Wires and air hoses run through the hollow reducer that turns a robot's forearm. They must never touch its input shaft, which spins round them at up to 3750 rpm. Heights are from the reducer's output face, positive into the reducer.

- Output bore: 18.4 mm, from 0 to 6.
- Spinning shaft: 19 mm bore, from 7 to 64.
- Three M3 threads in the output face, on a 28 mm circle. The face is 44 mm across.
- The guard turns with the output, and plugs are threaded through it one by one, so the passage must be at least 16 mm wide.
- At both ends a separate plastic mouth of 18.22 mm bore is pressed on over 6 mm. The inner one must stay clear of the spinning shaft.
- The harness twists by ±160° inside.
- Quantity: 400 a year.

Between a 16 mm passage and a 19 mm spinning bore there are 1.5 mm a side for wall and air together. The tube is 18.3 mm outside and 16.5 mm inside: a 0.9 mm wall with 0.35 mm of air round it. Acetal would be simpler, but it has about a twentieth of aluminium's stiffness, and a wall this thin could be pushed onto the shaft by the harness. So it is turned from 6061.

A flange 37 mm across and 3 mm thick takes the three M3 screws. Beside it, the output's 18.4 mm bore centres the tube with 0.05 mm a side. That bore is only 6 mm long, and alone it would let the tube lean by about 1 mm at the shaft's far end, onto the shaft. What keeps the far end central is the flange, screwed flat on the output face. So its seating face is turned in one setting with the tube's outside, square within 0.05 mm across the flange. That moves the tube by 0.09 mm at the shaft's end; with the 0.05 mm of play, 0.21 of the 0.35 mm of air is left.

The tube runs on to 74 mm, 10 mm past the shaft. Its last 6 mm hold the inner mouth, 4 mm clear of the spinning end. On the other side it stands 6 mm out of the flange for the outer mouth.

The model, in OpenSCAD:

```openscad
// J4 cable tube.

$fn = 96;

CLEARANCE = 3.4;  // M3

ring_t = 16;
case_t = 16;
bore = 19;
reach = 30;
tube_pcd = 28;
passage = 16.5;

TUBE_T = 3;
TUBE_PLAY = 0.7;
BOSS_H = 2;
BUSH_GRIP = 6;

edge = 0.3;
eps = 0.01;

tube_length = case_t + ring_t + BOSS_H + reach + 10;
d = bore - TUBE_PLAY;
foot = -TUBE_T - BUSH_GRIP;
top = tube_length;
flange = tube_pcd + 9;

// The half section (r, z), with its standing corners chamfered.
module profile() {
    polygon([
        // outside
        [d / 2 - edge, foot],
        [d / 2, foot + edge],
        [d / 2, -TUBE_T],
        [flange / 2 - edge, -TUBE_T],
        [flange / 2, -TUBE_T + edge],
        [flange / 2, -edge],
        [flange / 2 - edge, 0],
        [d / 2, 0],
        [d / 2, top - edge],
        [d / 2 - edge, top],
        // inside
        [passage / 2 + edge, top],
        [passage / 2, top - edge],
        [passage / 2, foot + edge],
        [passage / 2 + edge, foot]
    ]);
}

module screw_holes() {
    for (k = [0 : 2])
        rotate([0, 0, 60 + 120 * k])
            translate([tube_pcd / 2, 0, -TUBE_T - eps])
                cylinder(d = CLEARANCE, h = TUBE_T + 2 * eps);
}

module cable_tube() {
    difference() {
        rotate_extrude() profile();
        screw_holes();
    }
}

cable_tube();
```
